Each leg of a 7.4 kg survey drone ends in two aluminium plates with a gap between them. A replaceable foot goes in that gap and meets the ground, so that the painted plates don't.

Positions are radius from the craft's centre and height above ground:
- The gap is 4 mm wide, with parallel faces up to height 38.
- The leg leans outward. Its inner edge runs from radius 256 at height 30 to 271 at height 1, its outer edge from 272 to 282. The plates end at height 1.
- M3 bolts cross the gap at (273.5, 8) and (266.5, 24).
- Three feet share the load: 24 N each at rest, about 220 N in a hard landing, with some drag.
- Ground: gravel, concrete, wet grass.

Needed: 90 a year, plus spares.

A wearing part that sits in wet grass should be cheap, tough and free of corrosion. Acetal sheet of 4 mm fills the gap exactly, takes up hardly any water, and is cut to shape on a router with no tool to pay for.

The outline follows the leg's edges from height 30 to the plates' ends and then goes straight down, so nothing sticks out to catch grass. It reaches 10 mm below the plates, and that is the wear allowance before metal touches flat concrete. In the brief's heights the sole is at -9, so the whole drone stands 9 mm higher than they say.

Two 3.2 mm holes take the bolts. In a hard landing each bolt takes 110 N directly. The middle of the sole also lies 6.5 mm outside the middle of the bolts, which are 17.5 mm apart, and that adds 220 × 6.5 / 17.5 = 82 N across their line. Together the lower bolt presses with about 160 N on 3 × 4 mm, or 13 MPa. Outward drag of half the load, 110 N, takes that to 29 MPa. Acetal yields at about 65 MPa, so it bears both. Corners have a 2 mm radius, which leaves a flat sole about 7 mm long. That gives 220 N / 28 mm² = 8 MPa on concrete. On soft soil so small a sole sinks in, and I accept that for a slim leg.

The 10 mm are for gravel and turf: a foot that stands only 1 mm below the plates doesn't keep them off, as stones and turf are uneven by more than that. Drag of 110 N across the foot bends it to 110 × 10 / (11 × 4² / 6) = 38 MPa, still below yield.

That is enough for gravel and firm turf, but not for wet grass on soft soil. Such soil bears about 0.3 MPa, and the foot presses with 24 N / (11 × 4 mm²) = 0.55 MPa even at rest, so it sinks in until the plates touch. There the drone must land on a board.

The part in build123d (millimetres):

```python
"""Foot, drawn lying flat: x is the radius from the craft's centre, y the height as the brief counts it, and z runs through the thickness.

The lines on arms, centre plates and cables belong to the rest of the drone and don't shape the foot.
"""

import math
from build123d import *

CLAMP_H = 15
THIN = 1.5
THICK = 2
METAL = 4
HOLE = 3.2
SPACER = 3
PCB = 1.6
ARM_Z, MOTOR_R = 382, 440
ARM_ANGLES = (45, 135, 225, 315)
ARM_FROM, ARM_TO = 50, 406
CENTRE_R = 119
LOWER_Z, UPPER_Z = ARM_Z - CLAMP_H - THIN, ARM_Z + CLAMP_H + THIN  # outer faces of the centre plates
BAYS = (0, 90, 180, 270)
ESC_AT, ESC_SIZE = (81, 26), (42, 25, 8)
ESC_PADS = (38, 4.5, 13)
DECK_POST = 12
DECK_Z = UPPER_Z + DECK_POST + THIN
TIP_FLANGE = 2
TIP_WAY = 6.7
PHASE_D = 2.8
MOTOR_SEAT = METAL / 2 + THICK
LEG_CLAMPS = (147, 187)
LEG_TOP = 254
LEG_TIP = (271, 282, 1)
FOOT_T = 4
FOOT_REACH = 10  # from the ends of the leg plates down to the sole, to keep them off gravel and turf
FOOT_HOLES = [(273.5, 8), (266.5, 24)]


def polar(r, angle):
    return r * math.cos(math.radians(angle)), r * math.sin(math.radians(angle))


def turned(points, angle, about=(0, 0)):
    """Points (x, y, ...) turned about the origin, then moved to a place."""
    c, s = polar(1, angle)
    return [(about[0] + x * c - y * s, about[1] + x * s + y * c, *more) for x, y, *more in points]


def ring(d, count=4, start=45):
    return [polar(d / 2, start + 360 * k / count) for k in range(count)]


def holes(spots, d=HOLE):
    with Locations(*spots):
        Circle(d / 2, mode=Mode.SUBTRACT)


def leg_edge(z, outer):
    """Radius of the leg's inner (0) or outer (1) edge at a height."""
    top = LEG_CLAMPS[outer] + (4.5 if outer else -4.5)
    return top + (LEG_TIP[outer] - top) * (LEG_TOP - z) / (LEG_TOP - LEG_TIP[2])


MOTOR_LEAD = (-24, 0, 3.8)
WORLD = Location()
cables = []
RED = "#c0281e rubber"
DARK = "black rubber"
ORANGE = "#d9731e rubber"


def on(body, at, *spots):
    return [(body, (at * Pos(*spot)).position) for spot in spots]


def cable(d, finish, *runs):
    """A smooth cable through the points of its runs."""
    stops, through = [stop for run in runs for stop in run], []
    for k, (body, p) in enumerate(stops):
        legs = [b - a for a, b in ((stops[max(k - 1, 0)][1], p), (p, stops[min(k + 1, len(stops) - 1)][1])) if a != b]
        way = sum((leg / leg.length**2 for leg in legs), Vector()).normalized()
        through.append([body, [round(v, 1) for v in p], [round(v, 3) for v in way]])
    cables.append({"d": d, "finish": finish, "through": through})


def air(*spots):
    return on("airframe", WORLD, *spots)


def phases(*runs):
    """Three leads laid together."""
    stops = [stop for run in runs for stop in run]
    across = [Vector(0, 0, 1).cross(b - a).normalized() for (_, a), (_, b) in zip(stops[:1] + stops, stops[1:] + stops[-1:])]
    for u, v in ring(1.18 * PHASE_D, 3, 90 if stops[-1][1].Z > ARM_Z else 270):
        cable(PHASE_D, DARK, [(body, p + side * u + Vector(0, 0, v)) for (body, p), side in zip(stops, across)])


for a in ARM_ANGLES:
    for s in (1, -1):  # phases to the upper and the lower motor
        z = s * TIP_WAY
        phases(on("airframe", Rot(0, 0, a) * Pos(0, 0, ARM_Z), (55, s * 30, -11), (48, s * 24.5, -8.5), (40, s * 18.5, 2 * s - 4), (37, s * 8, 3.5 * s - 1.5), (44, s, 4.5 * s), (ARM_FROM + 6, 0, 4.5 * s),
                  (ARM_TO - 60, 0, z), (ARM_TO - 30, 0, z), (ARM_TO + TIP_FLANGE, 0, z), (MOTOR_R + MOTOR_LEAD[0], 0, s * (MOTOR_SEAT + MOTOR_LEAD[2]))))
for a in BAYS:
    bay, end = Rot(0, 0, a) * Pos(0, 0, LOWER_Z + THIN), ESC_AT[0] + ESC_SIZE[0] / 2
    for s in (1, -1):
        for colour, y, pad in ((DARK, ESC_AT[1] - 10.5, ESC_PADS[1]), (RED, ESC_AT[1] + 10.5, ESC_PADS[2])):
            loop = [(end + 3, s * y, 4.2), (end + 11, s * (y - 2), 13), (end + 2, s * (y - 4), 22)]
            if (a, s, colour) == (270, -1, RED):  # one lead lies along the front edge, under a tie
                loop = [(end + 8, s * y, 4.5), (end + 15.5, -28, 6), (end + 14.5, -13, 6), (CENTRE_R - 4.5, -2, 6), (CENTRE_R - 6, 7, 8), (end + 2, 7, 19), (88, -3, 26)]
            cable(2.8, colour, on("airframe", bay, (end, s * y, 4), *loop, (70, s * (pad + 3), 25), (48, s * pad, 24), (ESC_PADS[0], s * pad, 14), (ESC_PADS[0], s * pad, SPACER + PCB)))
        x, y = turned([(56, s * 8)], a)[0]
        toward = math.copysign(1, y)
        cable(1.6, ORANGE, on("airframe", bay, (66, s * 21, ESC_SIZE[2]), (64, s * 18, 15), (59, s * 7, 27), (55, s * 6, 36)),
              air(*[(x * 0.7, toward * 17, DECK_Z - 7)] * (a in (0, 180)), (x * 0.3, toward * 33, DECK_Z - 6), (x * 0.25, toward * 33, DECK_Z + 3), (x * 0.25, toward * 29, DECK_Z + 8), (x * 0.25, toward * 23, DECK_Z + 9)))

with BuildPart() as p:
    with BuildSketch() as s:
        inner, outer, low = LEG_TIP  # below the plates the sides go straight down
        Polygon((leg_edge(30, 0), 30), (inner, low), (inner, low - FOOT_REACH), (outer, low - FOOT_REACH), (outer, low), (leg_edge(30, 1), 30), align=None)
        fillet(s.vertices(), 2)
        holes(FOOT_HOLES)
    extrude(amount=FOOT_T)

result = p.part
```
